The base of a palletizing robot needs a top that closes its welded frame and carries the cabinet and the lift's mast. Sizes are from the middle of the base, x to the rear.
- Frame: 1,690 long. Cross beams at both ends are 100 high; the deck's top is 200 above the floor.
- Below it: a bed plate, 1,674 x 440 x 16, with the threads.
- Cabinet on top: 430 wide.
- Mast: M16 screws at x 5, 130, 295, 395, y ±85; 12 mm dowels at x 5 and 395, y 0, which locate in mast and bed plate only.
- Cabinet screws: M8 at x -760 and -210, y ±110; M6 at x 390, y ±192.
- Ways through: 18 mm for cables at x -320; 24 mm for a crank at x 272; both at y 0.
- Mast's tilting moment: up to 1,530 Nm, taken by the bed plate.
- 150 a year.

The bed plate takes the mast's moment, so the deck only has to cover the frame and lie flat between mast and bed. One 4 mm sheet of S235 does this: laser-cut, then folded down along both sides into a channel 460 wide. It welds to the frame without a separate side plate.

The legs make it 100 deep, so they land on the beams with the top at 200. Bends of 4 mm inside radius leave 444 mm flat, which holds the 430 mm cabinet and clears the 440 mm bed plate below.

All holes are cut in the flat sheet. The screws get clearance holes of 17.5, 9 and 6.6 mm, because the threads are in the bed plate. The dowels get 13.5 mm, so that the deck can't fight the reamed holes above and below it.

CAD program (build123d, mm):

```python
"""Deck. A channel, with its top at z = 0."""

import math
from dataclasses import dataclass
from build123d import *

LEAD = 0.5
CLEAR = {3: 3.4, 4: 4.5, 5: 5.5, 6: 6.6, 8: 9, 10: 11, 12: 13.5, 16: 17.5}
BASE_FRONT, BASE_REAR = -945, 745
BEAM_H = 100
DECK_W, DECK_Z, DECK_T = 460, 200, 4
SHEET, BEND = 2, 2
FLOOR_BOLTS = [(x, y) for x in (-860, -310) for y in (-110, 110)]
HOOD_Y = 192
HOOD_FOOT_X = 290
MAST_T = 20
MAST_BOLTS, MAST_DOWELS = [(x, y) for x in (-95, 30, 195, 295) for y in (-85, 85)], (-95, 295)
SCREW_X = 172
CRANK_WAY = 24
Y = Vector(0, 1, 0)
Z = Vector(0, 0, 1)
HIGH = (Align.CENTER, Align.CENTER, Align.MAX)


def spot(origin, out=Z):
    """A place on a face; its z points out of the metal."""
    return Plane(origin, z_dir=out).location


def polar(r, angle, z=0):
    return Vector(r * math.cos(math.radians(angle)), r * math.sin(math.radians(angle)), z)


def outline(points, plane=Plane.XY):
    with BuildSketch(plane) as sketch:
        with BuildLine():
            Polyline(*points, close=True)
        make_face()
    return sketch.sketch


def broken(points, size=LEAD):
    """A turned section, drawn anticlockwise, with a lead-in on each square outer corner."""
    result = []
    for before, corner, after in zip(points[-1:] + points, points, points[1:] + points[:1]):
        p, a, b = Vector(corner), Vector(corner) - Vector(before), Vector(after) - Vector(corner)
        square = a.normalized().cross(b.normalized()).Z > 0.99 and corner[0] > 0
        c = min(size, 0.45 * a.length, 0.45 * b.length)
        result += [(q.X, q.Y) for q in (p - a.normalized() * c, p + b.normalized() * c)] if square else [corner]
    return result


def turn(points, lead=LEAD, mode=Mode.ADD):
    """Revolves a section of (radius, z) about z."""
    revolve(outline(broken(points, lead) if lead else points, Plane.XZ), Axis.Z, mode=mode)


@dataclass
class Holes:
    """A pattern of like holes."""
    at: list
    d: float
    depth: float
    thread: float = 0  # tapped length; d is then the major diameter
    pitch: float = 0
    sink: float = 0  # 90 degree countersink
    counter: tuple = ()  # counterbore: diameter, depth
    reamed: bool = False
    through: bool = True

    core = property(lambda h: round((h.d - h.pitch) * 20) / 20)


def clear(at, m, depth, **more):
    return Holes(at, CLEAR[m], depth, **more)


def hole_form(h):
    r, above = h.d / 2, 2 if h.sink else 0.5
    mouth = [(r, above)]
    if h.sink:
        mouth = [(h.sink / 2 + above, above), (r, r - h.sink / 2)]
    if h.counter:
        mouth = [(h.counter[0] / 2, above), (h.counter[0] / 2, -h.counter[1]), (r, -h.counter[1])]
    end = [(r, -h.depth - 0.5), (0, -h.depth - 0.5)]
    if not h.through:
        c = h.core / 2
        end = [(r, -h.thread), (c, -h.thread)] * bool(h.thread) + [(c, -h.depth), (0, -h.depth - 0.6 * c)]
    with BuildPart() as form:
        turn([(0, above), *mouth, *end], 0)
    return form.part


def drill(*patterns):
    for h in patterns:
        form = hole_form(h)
        with Locations(*h.at):
            add(form, mode=Mode.SUBTRACT)


def fold(start, out, toward, width, leg, t=SHEET, r=BEND, angle=90):
    """Adds a bend and its leg to a sheet. start: on the face inside the bend, where it begins, midway along it."""
    centre = Vector(0, r)
    inner, outer = ([centre + polar(radius, a - 90) for a in (0, angle / 2, angle)] for radius in (r, r + t))
    run = polar(leg, angle)
    with BuildSketch(Plane(start, x_dir=out, z_dir=Vector(out).cross(Vector(toward)))) as section:
        with BuildLine():
            ThreePointArc(*inner)
            ThreePointArc(*outer)
            Line(inner[0], outer[0])
            Polyline(*([inner[2], inner[2] + run, outer[2] + run, outer[2]] if leg else [inner[2], outer[2]]))
        make_face()
    extrude(section.sketch, width / 2, both=True)


BASE_L, BASE_X = BASE_REAR - BASE_FRONT, (BASE_REAR + BASE_FRONT) / 2
SENSOR_WAY = (-420, 0, 18)


def deck_bolts(z):
    """Size and places of the screws for mast, console and hood."""
    return [(m, [spot((x - BASE_X, y, z)) for x, y in places]) for m, places in ((16, MAST_BOLTS), (8, FLOOR_BOLTS), (6, [(HOOD_FOOT_X, side * HOOD_Y) for side in (-1, 1)]))]


def mast_dowels(z, x0=0, depth=MAST_T):
    """Drilled and reamed through the mast's foot and the bed plate at once, with the screws tight; the two are marked as a pair."""
    return Holes([spot((x - x0, 0, z)) for x in MAST_DOWELS], 12, depth, reamed=True)


def sensor_way(z, depth):
    return Holes([spot((SENSOR_WAY[0] - BASE_X, SENSOR_WAY[1], z))], SENSOR_WAY[2], depth)


def crank_way(z, depth):
    return Holes([spot((SCREW_X - BASE_X, 0, z))], CRANK_WAY, depth)


flat = DECK_W / 2 - 2 * DECK_T
with BuildPart() as deck:
    Box(BASE_L, 2 * flat, DECK_T, align=HIGH)
    for side in (-1, 1):
        fold((0, side * flat, -DECK_T), Y * side, -Z, BASE_L, DECK_Z - BEAM_H - 2 * DECK_T, DECK_T, DECK_T)
    drill(*(clear(at, m, DECK_T) for m, at in deck_bolts(0)), clear(mast_dowels(0, BASE_X).at, 12, DECK_T), sensor_way(0, DECK_T), crank_way(0, DECK_T))

result = deck.part
```
